Design the anticlockwise propeller (seen from above) for a 34 g quadcopter that uses two of them, 400,000 a year.

- Shaft: 1 mm, plain, with a 0.1 mm chamfer. A fixed tower top lies 5.4 mm below the shaft's end.
- Drive: 0.9 mN m at 19,000 rpm; up to 20,400 rpm on a fresh battery.
- Lift: at least 17 g at that torque, with low power in hover.
- Room: the next rotor axes are 66 mm away, with propellers of the same size at the same height. A guard rim stands 37.5 mm from the axis.
- Users push it on and pull it off by hand. It must never rub on the tower.
- It strikes walls and floors, and should bend before it breaks.

Low hover power calls for a large disc. At 58.8 mm across, two neighbours on 66 mm centres still pass with 7.2 mm between them.

Polypropylene bends in a crash and moulds hub and blades in one piece. Each blade is widest, 10.3 mm, at 18 mm radius, and its twist falls from 40° at the root to 8° at the tip. The edges are 0.6 mm thick, which the plastic needs to fill them. A blade of about 0.15 g pulls some 11 N at 20,400 rpm, about 2 MPa over its root. A cuff makes the blade 0.6 mm thicker where it leaves the hub.

The 4.8 mm hub has a 0.96 mm bore, so it grips the shaft by 0.04 mm. The bore is blind and 4.4 mm deep: the shaft's end meets its floor, and the hub always stops 1 mm above the tower. Lift is still to be measured.

CAD program (FreeCAD, mm):

```python
"""Propeller B."""

import math
import FreeCAD as App
import Part
from FreeCAD import Vector

DRAFT = 0.7
SHAFT_D = 1
SHAFT_OUT = 7.5
MOTOR_TOP = 10.9
HUB_D, HUB_H, HUB_Z, HUB_GRIP, HUB_PIT = 4.8, 5.4, 14, 0.04, (0.9, 0.2)
BLADE_Z, BLADE_EDGE, CAMBER = 2.5, 0.6, 0.03
CUFF_R, CUFF_SWELL = 3.1, 0.6  # each blade is this much thicker where it leaves the hub
BLADE = [(0.8, 2.4, 40, 1), (3, 3.1, 35, 0.95), (6, 3.65, 29, 0.85), (10, 4.35, 23, 0.8), (14, 4.9, 17.5, 0.78), (18, 5.15, 13.5, 0.78), (21.5, 5, 11, 0.78),
         (24.5, 4.4, 9.5, 0.78), (26.8, 3.5, 8.5, 0.75), (28.3, 2.4, 8, 0.75), (29.1, 1.35, 8, 0.7), (29.4, 0.6, 8, 0.65)]


def tan(degrees):
    return math.tan(math.radians(degrees))


def post(diameter, z0, z1, draft=DRAFT):
    """A round post of that diameter at z0, which narrows toward z1."""
    height = abs(z1 - z0)
    return Part.makeCone(diameter / 2, diameter / 2 - height * tan(draft), height, Vector(0, 0, z0), Vector(0, 0, z1 - z0))


def blade_point(row, u, side=0, beyond=0, swell=0):
    """A point of a blade's section: u from -1 at the trailing to 1 at the leading edge's round, side 1 on its back and -1 on its face."""
    radius, half, twist, thick = row
    lift = 2 * half * CAMBER * (0.5 - u * u) + side * (swell + BLADE_EDGE + (thick - BLADE_EDGE) * (1 - u * u)) / 2
    point = Vector(0, u * (half - BLADE_EDGE / 2 + beyond), lift)
    return App.Rotation(Vector(1, 0, 0), twist).multVec(point) + Vector(radius, 0, BLADE_Z)


def blade_section(row, swell=0):
    """A thin cambered section with round edges."""
    sides = []
    for side in (1, -1):
        curve = Part.BSplineCurve()
        curve.interpolate(Points=[blade_point(row, u, side, 0, swell) for u in (-1, 0, 1)], Parameters=[0, 1, 2])
        sides.append(curve.toShape())
    edges = [Part.Arc(blade_point(row, u, 1, 0, swell), blade_point(row, u, 0, (BLADE_EDGE + swell) / 2), blade_point(row, u, -1, 0, swell)).toShape() for u in (1, -1)]
    return Part.Wire([sides[0], edges[0], sides[1], edges[1]])


def propeller():
    """The anticlockwise propeller, standing on its hub."""
    origin, up = Vector(0, 0, 0), Vector(0, 0, 1)
    sections = [blade_section(row) for row in BLADE]
    roots = [blade_section(row, CUFF_SWELL) for row in ((0.5, *BLADE[0][1:]), (CUFF_R + 0.2, *BLADE[1][1:]))]
    cuff = Part.makeLoft(roots, True, True)
    cuff = cuff.common(Part.makeCylinder(CUFF_R, 3 * HUB_H, Vector(0, 0, -1.5 * HUB_H)).rotated(origin, up, 180))
    blade = cuff.fuse(Part.makeLoft(sections, True, False, False, 8)).removeSplitter()

    bore, floor = (SHAFT_D - HUB_GRIP) / 2, MOTOR_TOP + SHAFT_OUT - HUB_Z  # the shaft's whole end bears on the bore's floor
    pit, deep = HUB_PIT
    hub = Part.makeCylinder(HUB_D / 2, HUB_H).rotated(origin, up, 90)
    hub = hub.makeFillet(0.3, [e for e in hub.Edges if e.CenterOfMass.z < 0.01])
    hub = hub.makeFillet(0.9, [e for e in hub.Edges if e.CenterOfMass.z > HUB_H - 0.01])
    part = hub.fuse([blade, blade.rotated(origin, up, 180)]).removeSplitter()
    part = part.cut(Part.makeCylinder(bore, floor))
    part = part.cut(Part.makeCone(bore + 0.2, bore, 0.2))
    part = part.cut(post(pit, HUB_H, HUB_H - deep))
    return part.removeSplitter()


result = propeller()
Part.show(result)
```
